Design the front half of the cover over a robot's left shoulder. Datum: the point where the shoulder's two axes cross; x outward, -y forward, z up. The whole shoulder turns about x; inside it, the arm swings outward about y.

- Its inner end turns just outside a fixed ring of 59.5 mm inner radius, at x = -46 to -43, which is in place before the halves close from front and rear.
- The arm, 35 mm wide and 36 mm deep, swings from hanging to 70° outward and must leave the cover freely.
- The machinery inside reaches forward to y = -29, and a cable to y = -31.5.
- Children's fingers: keep as much room as possible between the hanging arm and any edge on its inner side.
- The rear half meets it at y = 0; its 3.5 mm thread-forming screws come from behind at (x, z) = (-13, 25) and (-33, -23). No screw may show in front.
- Light knocks and tugs, indoors.
- 300 a year.

The halves close round a shoulder that is already mounted, so each is an open shell, and moulding in ABS gives it bosses and a finished surface in its own colour. The wall is 2 mm.

A disc of 58.2 mm radius, 1.3 mm less than the fixed ring's, covers the ring's opening. Its rim ends at x = -42.3, 0.7 mm outside the ring, because a half that comes from the front could not enter it. The disc narrows to a neck and runs into a pod whose front stands at y = -36, clear of the machinery.

The arm leaves through a slot 19.5 mm to this side of the middle, 1.5 mm more than half the arm's depth. The slot's flank leans 3°, because the mould shuts on itself there. On the inner side the slot runs on into the disc as far as x = -41. The hanging arm then stays 18 mm from the edge, less than the 25 mm one would like.

Two bosses take the screws from behind. A tongue, 2 mm long, enters the rear half and keeps the seam flush.

The model, in build123d:

```python
"""Left pod front."""

import math
from bisect import bisect
from collections import defaultdict
from functools import cache
from itertools import accumulate
from build123d import *

MEDIUM = 3.04
WALL = 2.6
ARM_WALL = 2
PILOT, WELL_DRAFT = {2.9: 2.3, 3: 2.4, 3.5: 2.8}, 1.1
PILOT_RIM = 10  # longer than the edge round a pilot hole's floor, which stays sharp
TONGUE, TONGUE_PLAY, TONGUE_END = 2, 0.2, 8  # moulded covers meet in tongues and rebates, which end short of their corners
SHUT_OFF = 3
MIDDLE = (28.5, 11.25, 35.25, 34, 20.5, 38, 16, 2)
DISC_R = 58.2
DISC_PROFILE = [(-44.5, 67), (-41.5, 61), (-38.5, 55), (-35.5, 47), (-31.5, 41), (-26, 37.5), (-18, 35)]
POD_ROWS = [(-29, -56, 40, -36, 36, 3, 0), (-12, -56, 39, -36, 36, 3, 0), (4, -54, 35.5, -35.3, 35.3, 3.2, 0), (33, -52, 32.5, -34.5, 34.5, 3.3, 0)]
POD_SLOT = 19.5
ARMPIT = (-41, -47, -30)  # the slot runs on into the disc, so the hanging arm stays 18 from any edge on its inner side
POD_SCREWS, POD_MOUNTS = [(-13, 25), (-33, -23)], [(-22, -9), (-22, 9)]
CUT, KEEP = Mode.SUBTRACT, Mode.INTERSECT
BACKWARD = Plane.ZX  # the parting plane of a front and a back


def point(axis, spot, level):
    """The point at that level of the axis; the spot gives its two other coordinates."""
    xyz = list(spot)
    xyz.insert("xyz".index(axis), level)
    return Vector(*xyz)


def rod(axis, spot, start, end, d, draft=0):
    """A round bar along an axis, which widens toward its end by the draft."""
    a, b = point(axis, spot, start), point(axis, spot, end)
    length, plane = abs(end - start), Plane(a, z_dir=b - a)
    return Solid.make_cone(d / 2, d / 2 + length * math.tan(math.radians(draft)), length, plane) if draft else Solid.make_cylinder(d / 2, length, plane)


def rods(axis, spots, start, end, d, draft=0, mode=Mode.ADD):
    add([rod(axis, spot, start, end, d, draft) for spot in spots], mode=mode)


def holes(axis, spots, start, end, d, draft=0):
    rods(axis, spots, start, end, d, draft, CUT)


def bosses(axis, spots, start, end, screw):
    """Bosses for thread-forming screws: they stand in the room of a shell, and so are cut from it."""
    add([rod(axis, spot, start, end, 2.2 * screw, 0.6) - rod(axis, spot, start, end, PILOT[screw] + 0.1, -0.55) for spot in spots], mode=CUT)


def wells(axis, spots, seat, end, d, inset, wall):
    """Screw wells sunk into a shell's form. Their floor bears at seat."""
    holes(axis, spots, seat + math.copysign(wall - inset, end - seat), end, d + 1.6 * inset, WELL_DRAFT)


def creases(shape, where=lambda edge: True, hollow=False):
    """A shape's sharp ridges, or its sharp inside corners. The ridges of a room become the inside corners of its shell."""
    sides, found = defaultdict(list), ShapeList()
    for face in shape.faces():
        for edge in face.edges():
            sides[edge].append(face)
    for edge, faces in sides.items():
        if len(faces) == 2 and edge.length > 0.001 and where(edge):
            turns = (faces[0].normal_at(edge @ t).cross(faces[1].normal_at(edge @ t)).dot(edge % t) for t in (0.5, 0.1, 0.9))
            if any((-turn if hollow else turn) > 0.5 for turn in turns):
                found.append(edge)
    return found


def round_roots(room, radius, longer=0):
    """Rounds the roots of the ribs or bosses that were last cut from a room."""
    new = room.edges(Select.NEW)
    fillet(creases(room.part, lambda edge: edge.length > longer and edge in new), radius)


def outline(plane, points):
    """A face through points (u, v) or (u, v, corner radius)."""
    face = Face(Wire.make_polygon([(*p[:2], 0) for p in points]))
    for p in points:
        if len(p) > 2:
            face = face.fillet_2d(p[2], [face.vertices().sort_by_distance((*p[:2], 0))[0]])
    return plane * face


def rim_bands(form, plane, outer, inner, short):
    """Bands between two depths under a form's skin: one along each long edge of its parting face."""
    face = form.faces().filter_by(plane).sort_by(lambda face: abs(plane.to_local_coords(face.center()).Z))[0]
    for edge in (edge for edge in face.outer_wire().edges() if edge.length > 30):
        count = min(round(edge.length / 5), 40)
        steps = [(short + (edge.length - 2 * short) * k / count) / edge.length for k in range(count + 1)]
        inward = plane.z_dir * (1 if face.is_inside(edge @ 0.5 + plane.z_dir.cross(edge % 0.5)) else -1)
        a, b = (Edge.make_spline([edge @ t + inward.cross(edge % t) * depth for t in steps]) for depth in (outer, inner))
        yield Face(Wire([a, Edge.make_line(a @ 1, b @ 1), b, Edge.make_line(b @ 0, a @ 0)]))


def tongue(shell, form, plane, wall, gap=0):
    """The inner half of the wall runs on past the parting plane, whose normal points at the other cover."""
    rims = [face for face in shell.faces().filter_by(plane) if abs(plane.to_local_coords(face.center()).Z) < 0.01]
    shared = [rim_ & band for band in rim_bands(form, plane, (wall + TONGUE_PLAY) / 2, 3 * wall, TONGUE_END + TONGUE_PLAY) for rim_ in rims]
    extrude([face for found in shared if found for face in found.faces() if face.area > 1], TONGUE + gap, dir=plane.z_dir)


def section(x, y0, y1, z0, z1, n, mid, slope, side):
    """The outline across X at x: y0 to y1 wide at height mid, z0 to z1 high. n: 2 an ellipse, 3 full, 6 nearly square; (above, below) if they differ. Both halves lean in from mid by slope, the draft."""
    y, half, edges = (y0 + y1) / 2, (y1 - y0) / 2, []
    for high, power in zip((z1 - mid, z0 - mid), n if isinstance(n, tuple) else (n, n)):
        if abs(high) < 1e-6:
            edges.append(Edge.make_line((x, y1, mid), (x, y0, mid)))
            continue
        lean = min(slope * abs(high), 0.6 * half)
        turns = [k * math.pi / 400 for k in range(401)]
        rise = [abs(math.sin(t)) ** (2 / power) if 0 < k < 400 else 0 for k, t in enumerate(turns)]
        fine = [Vector(x, y + (half - lean * r) * math.copysign(abs(math.cos(t)) ** (2 / power), math.cos(t)), mid + high * r) for t, r in zip(turns, rise)]
        run = [0, *accumulate((b - a).length for a, b in zip(fine, fine[1:]))]
        spots = [(bisect(run, s := run[-1] * k / 12) - 1, s) for k in range(1, 12)]
        points = [fine[0], *(fine[i] + (fine[i + 1] - fine[i]) * ((s - run[i]) / (run[i + 1] - run[i])) for i, s in spots), fine[-1]]
        ways = [Vector(0, -lean, way * high).normalized() * (run[-1] / 12) for way in (1, -1)]
        edges.append(Edge.make_spline(points, ways, parameters=list(range(13)), scale=False))
    return Wire([edges[side < 0], Edge.make_line((x, y0, mid), (x, y1, mid))] if side else edges)


def rounded(s, depth, how):
    """Rows that close the end s over depth: a "dome", a barrel about "y" or "z" (which narrows at its tip, for draft), or "flat" with an edge of that radius."""
    x, y0, y1, z0, z1, n, mid = s
    y, out = (y0 + y1) / 2, []
    for f in (0.12, 0.2, 0.3, 0.4, 0.5, 0.6, 0.7, 0.8, 0.87, 0.93, 0.97, 0.99, 1):
        fy, fz = {"dome": (f, f), "y": (1, f), "z": (f, 1 - (1 - f) ** 4 * 1.3), "flat": (1, 1)}[how]
        edge = abs(depth) * (1 - f) * (how == "flat")
        out.append((x + depth * (1 - math.sqrt(1 - f * f)), y + (y0 - y) * fy + edge, y + (y1 - y) * fy - edge, mid + (z0 - mid) * fz + edge, mid + (z1 - mid) * fz - edge, n, mid))
    return out


def even(rows):
    """Rows at even steps, on curves that pass through the given ones and never overshoot them: a loft through uneven sections bulges."""
    flat = [(*r[:5], *(r[5] if isinstance(r[5], tuple) else (r[5], r[5])), r[6]) for r in rows]
    steps = [math.hypot(b[0] - a[0], max(abs(v - u) for u, v in zip(a[1:5], b[1:5]))) for a, b in zip(flat, flat[1:])]
    rates = [[(v - u) / h for u, v in zip(a, b)] for a, b, h in zip(flat, flat[1:], steps)]
    slopes = [rates[0], *([2 * p * q / (p + q) if p * q > 0 else 0 for p, q in zip(a, b)] for a, b in zip(rates, rates[1:])), rates[-1]]
    out, count = [], min(max(round(sum(steps) / 15), 20), 40)
    for i in range(count):
        s, k = i * sum(steps) / (count - 1), 0
        while k < len(steps) - 1 and s > steps[k]:
            s, k = s - steps[k], k + 1
        t, h = s / steps[k], steps[k]
        r = [(1 + 2 * t) * (1 - t) ** 2 * a + t * (1 - t) ** 2 * h * p + t * t * (3 - 2 * t) * b + t * t * (t - 1) * h * q for a, b, p, q in zip(flat[k], flat[k + 1], slopes[k], slopes[k + 1])]
        out.append((*r[:5], (r[5], r[6]), r[7]))
    return out


def laid(rows, wall, start, end, past):
    rows = [(*r[:5], r[5] if len(r) > 5 else 2.5, r[6] if len(r) > 6 else (r[3] + r[4]) / 2) for r in rows]
    if wall:
        slope = lambda k, i: (rows[min(k + 1, len(rows) - 1)][i] - rows[max(k - 1, 0)][i]) / (rows[min(k + 1, len(rows) - 1)][0] - rows[max(k - 1, 0)][0])
        rows = [(r[0], *(r[i] + wall * math.hypot(1, slope(k, i)) * (1 if i % 2 else -1) for i in range(1, 5)), *r[5:]) for k, r in enumerate(rows)]
    for way, how in ((1, start), (-1, end)):
        first, rest = (rows[0], rows[1:]) if way > 0 else (rows[-1], rows[-2::-1])
        first = (first[0] + way * (wall if how else -past * bool(wall)), *first[1:])
        rows = ((rounded(first, way * max(how[0] - wall, 1), how[1]) if how else [first]) + rest)[::way]
    return even(rows)


def body(rows, wall=0.0, start=None, end=None, side=0, past=1.0, draft=1.5, at=Plane.XY):
    """A smooth solid along X through rows (x, y0, y1, z0, z1, n, mid); n and mid may be left off; mid = z0 (a flat bottom) is for solid bodies with square or dome ends only.
    start, end: (depth, "dome", "y", "z" or "flat") closes that end inside the first or last x, round or with an edge radius, and the next row lies further in than depth; None cuts it square and leaves it open.
    With wall: the room inside, which runs past an open end. side: 1 or -1 gives only what lies above or below mid; a room then reaches 1 past it, so that a half shell is the one less the other. at: where X, Y and Z lie."""
    rows = [(*r[:6], r[6] - side * bool(wall)) for r in laid(rows, wall, start, end, past)]
    near = [(rows[max(k - 1, 0)], rows[min(k + 1, len(rows) - 1)]) for k in range(len(rows))]
    steep = [min(math.hypot(1, max(abs(b[1] - a[1]), abs(b[2] - a[2])) / (b[0] - a[0])), 4) for a, b in near]
    return Solid.make_loft([at * section(*r, math.tan(math.radians(draft)) * s, side) for r, s in zip(rows, steep)])


BRACKET_Y = MIDDLE[3] / 2 + MEDIUM


@cache
def pod_form(side, inset=0):
    """Half of the left shoulder: a disc that narrows to a neck, and the pod over the roll servo. side 1 is the front."""
    line = []
    for k, (x, r) in enumerate(DISC_PROFILE):
        a, b = DISC_PROFILE[max(k - 1, 0)], DISC_PROFILE[min(k + 1, len(DISC_PROFILE) - 1)]
        normal = Vector(a[1] - b[1], b[0] - a[0]).normalized()
        line.append((x - inset * normal.X, r - inset * normal.Y))
    with BuildPart() as form:
        with BuildSketch():
            with BuildLine():
                neck = Spline(line)
                Polyline(neck @ 1, (line[-1][0], 0), (line[0][0], 0), neck @ 0)
            make_face()
        revolve(axis=Axis.X)
        if not inset:
            rods("x", [(0, 0)], -60, 0, 2 * DISC_R, mode=KEEP)
        split(bisect_by=Plane.XZ.offset(-side * bool(inset)), keep=Keep.TOP if side > 0 else Keep.BOTTOM)
        add(body(POD_ROWS, inset, start=(9, "dome"), end=(20, "dome"), side=side, at=Plane.XZ))
        if not inset:
            fillet(creases(form.part, hollow=True), ARM_WALL / 2)
        if side < 0:
            wells("y", POD_SCREWS, 0, 70, 7.4, inset, ARM_WALL)
            wells("y", POD_MOUNTS, BRACKET_Y, 70, 5.4, inset * WALL / ARM_WALL, WALL)
    return form.part


def pod_slot(side):
    """The upper arm swings outward in it."""
    inner, low, high = ARMPIT
    with BuildPart() as slot:
        floor = outline(Plane.XZ.offset(side * POD_SLOT), [(inner + 8, -70), (50, -70), (50, 13), (15, 5), (-18.5, high), (inner, high), (inner, low), (inner + 8, low)])
        extrude(floor, POD_SLOT + 2, dir=(0, side, 0), taper=-SHUT_OFF)
    return slot.part


with BuildPart() as room:
    add(pod_form(1, ARM_WALL))
    bosses("y", POD_SCREWS, 2, -60, 3.5)
    round_roots(room, ARM_WALL / 4, PILOT_RIM)
with BuildPart() as part:
    add(pod_form(1))
    add(room.part, mode=CUT)
    add(pod_slot(1), mode=CUT)
    tongue(part.part, pod_form(1), BACKWARD, ARM_WALL)

result = part.part
```
